An underwater robot has two horizontal plastic plates, 228 mm apart, and this part ties and spaces them near the rear corner; 80 are needed a year. Each plate has a slot for it, 4 mm deep, 20.8 mm wide and 127 mm long with 3.1 mm corner radii. Measured from the slot's middle, two M6 screws come through each plate at ±25 mm along it, reaching 34 mm into the part from above and 32 mm from below. When the robot hangs from its top plate, this part carries a quarter of 1250 N in tension, and one screw may have to take all of that. It lives in seawater, and its weight there should need no extra foam.

The job is to hold two plates at a set distance and carry about 310 N of pull. PP sheet, 20 mm thick, does not corrode and is lighter than water. I mill a plain block of 120 x 20 x 236 mm; the height is 228 mm plus both slot depths, so the slot floors set the spacing.

Threads cut in the end of PP would creep under a steady screw load. Each screw therefore runs down a 6.6 mm hole, 38 mm deep, into a steel cross dowel in a 10.2 mm hole through the wall, 25 mm from the end. If one screw takes the whole 310 N, the dowel bears on about 10 x 13.4 mm, which is 2.3 MPa. Some 20 mm of solid PP remains between dowel and end. Both ends are alike, so the part cannot be fitted upside down.

The part in build123d (millimetres):

```python
"""Side upright."""

import math
from build123d import *

CLEAR = {3: 3.4, 4: 4.5, 5: 5.5, 6: 6.6, 8: 9}
BOTTOM_Z, BOTTOM_T = 32, 30
DECK_Z = BOTTOM_Z + BOTTOM_T
CEILING_Z = 290
GROOVE = 4
WALL = 20
WALL_H = CEILING_Z - DECK_Z + 2 * GROOVE
DOWEL_D, DOWEL_IN, WALL_HOLE_DEPTH = 10.2, 25, 38  # cross dowels
SIDE_L = 120
SIDE_SCREW = 25
LOW = (Align.CENTER, Align.CENTER, Align.MIN)
HIGH = (Align.CENTER, Align.CENTER, Align.MAX)


def facing(origin, z_dir, x_dir=None):
    return Location(Plane(origin=origin, z_dir=z_dir, x_dir=x_dir))


def at_z(points, z):
    return [Location((x, y, z)) for x, y, *_ in points]


def under_z(points, z):
    return [Location((x, y, z), (180, 0, 0)) for x, y, *_ in points]


def drilled(d, depth, point=118):
    """The room that a twist drill leaves, down from z = 0; depth is that of its full diameter."""
    tip = d / 2 / math.tan(math.radians(point / 2))
    return Solid.revolve(Face(Wire.make_polygon([(0, 0, 0), (d / 2, 0, 0), (d / 2, 0, -depth), (0, 0, -depth - tip)])), 360, Axis.Z)


def bores(places, d, depth, above=0):
    """Flat-bottomed or through holes, down each place's z."""
    with Locations(*[p * Location((0, 0, above)) for p in places]):
        Cylinder(d / 2, depth + above, align=HIGH, mode=Mode.SUBTRACT)


def blind(places, d, depth, point=118):
    with Locations(*places):
        add(drilled(d, depth, point), mode=Mode.SUBTRACT)


def wall_fixings(places):
    """For each place on a wall's middle: a bolt hole in both edges, and the cross dowels' holes."""
    spots = [tuple(p.position) for p in places]
    blind(at_z(spots, WALL_H) + under_z(spots, 0), CLEAR[6], WALL_HOLE_DEPTH)
    bores([Location((0, 0, z)) * p for p in places for z in (DOWEL_IN, WALL_H - DOWEL_IN)], DOWEL_D, WALL, WALL)


with BuildPart() as wall:
    Box(SIDE_L, WALL, WALL_H, align=LOW)
    wall_fixings([facing((s * SIDE_SCREW, 0, 0), (0, 1, 0)) for s in (-1, 1)])

result = wall.part
```
